Below a mower deck, a vertical shaft leaves its gearbox among flying grass and wire. A cover is needed that holds the shaft's oil seal and shields it. Stations run down the shaft from the gearbox's crossing axes.

- Housing face at 192 mm; joint at 192.42 mm with the gasket squeezed. Four M12 screws on a 121 mm circle.
- It centres in the lower bearing's 89.93 mm bore, but must not touch the bearing cup, which ends at 185.4 mm.
- Seal: 60 × 75 × 8 mm.
- Shaft: 60 mm ground land from 189.5 to 206 mm, ending in a shoulder at 209 mm; 50.8 mm beyond.
- The cover passes a 170 mm deck opening. The blade hub starts at 240 mm.
- Oil pressure up to 0.35 bar; no bearing load.
- Yearly need: 4,000.

With no bearing load, cast iron turned all over is enough. The pressure pushes on the ring between the 60 mm shaft and the 90 mm bore, with only about 0.035 MPa × 3,530 mm² = 124 N.

The main problem is wire winding into the seal. I therefore press the seal in from the inside, against a shoulder at 204 mm, and close the outer face down to a 54 mm bore. That leaves 1.6 mm round the 50.8 mm shaft and hides the 60 mm lip behind solid iron. Oil pressure also pushes the seal onto its shoulder. A 65 mm recess gives the shaft's larger land room to turn, with 2 mm beyond its end.

The spigot is 5.5 mm long with 0.1 mm of play. It stops 1.5 mm short of the bearing cup, so the cap seats on its gasket alone. The flange is 152 mm across and passes the deck with 9 mm to spare on each side. Its nose stands to 218 mm, well clear of the hub.

CAD program (FreeCAD, mm):

```python
"""Output cap."""

import math

import FreeCAD as App
import Part
from FreeCAD import Vector

DECK_S = 192
CUP_TIGHT = 0.07
SPIGOT_H = 5.5
SPIGOT_PLAY = 0.1
GASKET_GAP = 0.42
OUT_CAP_S = DECK_S + GASKET_GAP
OUT_CAP_D, OUT_FACE_S = 152, 207
NOSE_D, NOSE_S, NOSE_BORE = 85, 218, 54
OUT_SPIGOT_BORE = 84  # the spigot centres the seal and stands clear of the bearing
OUT_SCREWS = 4
OUT_PCD = 121
OUT_HOLE_D = 13.5
LOWER_CUP_D = 90  # 368/362
OUT_SEAL_D, OUT_SEAL_W = 75, 8  # DIN 3760
OUT_SEAL_S, COLLAR_S, COLLAR_ROOM_D = 204, 209, 65


def output_cap_outline():
    """Corners of the spigot, of the outer face and of the bore."""
    spigot_r, foot, r = (LOWER_CUP_D - CUP_TIGHT - SPIGOT_PLAY) / 2, OUT_CAP_S - SPIGOT_H, OUT_CAP_D / 2
    spigot = [(spigot_r - 0.3, foot), (spigot_r, foot + 0.3), (spigot_r, OUT_CAP_S), (r, OUT_CAP_S)]
    face = [(NOSE_D / 2, NOSE_S), (NOSE_D / 2, OUT_FACE_S), (r, OUT_FACE_S)]
    bore = [(OUT_SPIGOT_BORE / 2, foot), (OUT_SPIGOT_BORE / 2, OUT_CAP_S - 1), (OUT_SEAL_D / 2, OUT_SEAL_S - OUT_SEAL_W),
            (OUT_SEAL_D / 2, OUT_SEAL_S), (COLLAR_ROOM_D / 2, OUT_SEAL_S), (COLLAR_ROOM_D / 2, COLLAR_S + 2),
            (NOSE_BORE / 2, COLLAR_S + 2), (NOSE_BORE / 2, NOSE_S)]
    return spigot, face, bore


def rim(shape, d, z):
    """The circular edge of diameter d at height z, as a list."""
    return [e for e in shape.Edges
            if isinstance(e.Curve, Part.Circle)
            and abs(e.Curve.Radius - d / 2) < 1e-3 and abs(e.Curve.Center.z - z) < 1e-3]


spigot, face, bore = output_cap_outline()
points = [Vector(x, 0, z) for x, z in [*bore, *face, *reversed(spigot)]]
profile = Part.Face(Part.makePolygon([*points, points[0]]))
cap = profile.revolve(Vector(0, 0, 0), Vector(0, 0, 1), 360)

cap = cap.makeFillet(1.5, rim(cap, NOSE_D, NOSE_S))
cap = cap.makeFillet(3, rim(cap, NOSE_D, OUT_FACE_S))
cap = cap.makeFillet(1, rim(cap, OUT_CAP_D, OUT_FACE_S))

holes = []
for i in range(OUT_SCREWS):
    a = math.radians(180 / OUT_SCREWS + i * 360 / OUT_SCREWS)
    foot = Vector(OUT_PCD / 2 * math.cos(a), OUT_PCD / 2 * math.sin(a), OUT_CAP_S - 1)
    holes.append(Part.makeCylinder(OUT_HOLE_D / 2, OUT_FACE_S - OUT_CAP_S + 2, foot))
cap = cap.cut(holes)

result = cap
Part.show(result)
```
